- What it does: carries one row of eight magnets on a servo motor's shaft and closes their field. Two stand end to end, 20,000 a year.
- Datum: shaft axis.
- Shaft: 13.98 mm. A key 3 mm wide, with 9 mm of straight side, stands up to radius 8.2, with its top edges chamfered by 0.2 mm; retaining compound fills the play.
- Magnets: arcs 25 long and 3 thick, inside diameter 25.5, with 2.8 mm between neighbours. They are glued on and alternate in polarity.
- Length: the two hubs fill 50.8 mm between two rings.
- Torque: 2.37 N m each at peak.
- Field: each pole sends about 0.18 mWb into the hub, half to each side. It turns with the hub and hardly changes.
- The fitter must be able to put it on either way round.

The field in the hub stands still relative to the iron, so it needs no thin sheets. Pressed and sintered soft-magnetic iron gives ribs and keyway in one stroke, at a number that pays for the tool. Only the bore is reamed, to 14 H7.

The outside is 25.4 mm, which leaves 0.05 mm for glue. Eight ribs, 0.8 high and 2.6 wide, stand in the gaps between magnets with 0.1 mm on each side. They space the magnets without a jig.

Between poles the iron is 5.7 mm thick: 0.09 mWb / (5.7 × 25.4 mm²) = 0.62 T, far from saturation. The keyway lies under the middle of a pole, where the least flux runs round the hub. That place also makes the hub symmetrical, so it goes on either way up.

The key pushes with 2.37 / 0.007 = 340 N, about 38 MPa on its side. The keyway is 3.05 wide and leaves 0.2 mm over the key. Both ends of the bore are chamfered.

CAD program (build123d, mm):

```python
"""Rotor hub."""

from build123d import *

LEAD_IN = 0.4
POLES = 8
HUB_L = 25.4
HUB_D, HUB_BORE, HUB_RIB_W, HUB_RIB_H = 25.4, 14, 2.6, 0.8
HUB_KEYWAY_W = 3.05
HUB_KEYWAY_DEPTH = 1.4


def hub_keyway():
    """It lies under a pole's middle, so that a hub goes on either way up."""
    with BuildSketch() as keyway:
        RectangleRounded(HUB_BORE / 2 + HUB_KEYWAY_DEPTH, HUB_KEYWAY_W, 0.15, align=(Align.MIN, Align.CENTER))
    return keyway.sketch


def rotor_hub_outline():
    """A round back iron with a low rib between each two magnets."""
    with BuildSketch() as outline:
        Circle(HUB_D / 2)
        with PolarLocations(HUB_D / 2, POLES, 180 / POLES):
            RectangleRounded(2 * HUB_RIB_H, HUB_RIB_W, 0.3)
    return outline.sketch


with BuildPart() as hub:
    extrude(rotor_hub_outline(), HUB_L)
    Hole(HUB_BORE / 2)
    chamfer(hub.edges().filter_by(GeomType.CIRCLE).filter_by(lambda e: abs(e.radius - HUB_BORE / 2) < 0.01), LEAD_IN)
    extrude(hub_keyway(), HUB_L, mode=Mode.SUBTRACT)

result = hub.part
```
